Needed 200 times a year, this spindle carries a six-crystal carousel in a vacuum sensor head and turns it in 30° steps, dry, at 1e-7 mbar and up to 130 °C. With heights from the centre of the 4 mm ball it stands on, it fits a 6 mm bore through wheel and hub that ends at 13.4 mm, is crossed by a 2.5 mm pin at 10.15 mm, runs in a plastic bush of about 6.04 mm bore from 23 to 31.7 mm, and carries at 35.15 mm a 2.66 mm thick ratchet with a 4.74 × 6.04 mm bore, held by a vented M3 screw from above. The ratchet's flats face 11.0° anticlockwise from the pin's axis, seen from above; a jammed carousel brings 0.8 N·m, and the crystals, 26 mm from the axis, must stop within 1 mm of their place.

Ball, hub, bush and ratchet all sit on one axis, so the spindle is a plain turned bar, 5.96 mm across, with the features cut into it. A 90° cone, 3.6 mm wide, centres it on the ball. The cross hole is 2.48 mm, so the pin is a press fit.

Two flats, 4.7 mm apart, drive the ratchet, and the steps below them carry it. Play of 0.04 mm lets the ratchet turn by 0.02 / 1.83 = 0.011 rad, or 0.28 mm at the crystals, well inside 1 mm; each flat's place is therefore held to 0.012 mm. At 0.8 N·m the flats' edges take about 220 N (800 / 3.66 mm), along a line only about 2.2 mm long. That calls for hard steel, so I use 17-4PH bar, bought aged.

The spindle ends 0.2 mm below the ratchet's top, so the screw clamps the ratchet. The M3 thread is 7 mm deep and leaves 0.85 mm of wall at the flats.

The model, in OpenSCAD:

```openscad
// Spindle. Heights run from the underside of the sensor head's base;
// the ball's centre is at z = BALL_Z = 10.65.

$fn = 96;

PITCH = 0.5;
M3_BLIND = [7, 8.5];
EDGE = 0.3;
PLAY = 0.04;
TIGHT = 0.02;
PLATE_T = 2.66;  // thickness of the ratchet
BASE_T = 8.5;
AXIS_X = 6.5;  // serves only DRIVE_ANGLE; the spindle is drawn about x = y = 0
TUBE_X = -38;
BALL_D = 4;
CONE_D = 3.6;
SEAT_T = 1;
FINGER_T = 0.12;
SPINDLE_D = 6;
SPINDLE_FLATS = 4.7;
PIN_D = 2.5;
PIN_Z = 20.8;
BALL_Z = BASE_T + FINGER_T + SEAT_T - CONE_D / 2 + BALL_D / sqrt(2);
SPINDLE_Z = BALL_Z + BALL_D / sqrt(2) - CONE_D / 2;
STEM_Y = 8.5;
DRIVE_ANGLE = asin(STEM_Y / (AXIS_X - TUBE_X));  // 11.0 degrees, from the pin's axis to the way the flats face
RATCHET_Z = 45.8;
RATCHET_TOP = RATCHET_Z + PLATE_T;

d = SPINDLE_D - PLAY;
top = RATCHET_TOP - 0.2;

module rod(d, z0, z1) {
    translate([0, 0, z0])
        cylinder(d = d, h = z1 - z0);
}

module blind_thread(d, depths, mouth) {
    rod(d, mouth - depths[0], mouth + 1);
    rod(d - PITCH, mouth - depths[1], mouth);
}

// Rod with chamfered rims and a conical seat in its lower end
module body() {
    rotate_extrude()
        polygon([
            [0, SPINDLE_Z + CONE_D / 2],
            [CONE_D / 2, SPINDLE_Z],
            [d / 2 - EDGE, SPINDLE_Z],
            [d / 2, SPINDLE_Z + EDGE],
            [d / 2, top - EDGE],
            [d / 2 - EDGE, top],
            [0, top]
        ]);
}

module spindle() {
    difference() {
        body();
        for (a = [90, 270])
            rotate([0, 0, DRIVE_ANGLE + a])
                translate([SPINDLE_FLATS / 2, -d / 2, RATCHET_Z])
                    cube(d);
        blind_thread(3, M3_BLIND, top);
        translate([0, 0, PIN_Z])
            rotate([90, 0, 0])
                rod(PIN_D - TIGHT, -d, d);
    }
}

spindle();
```
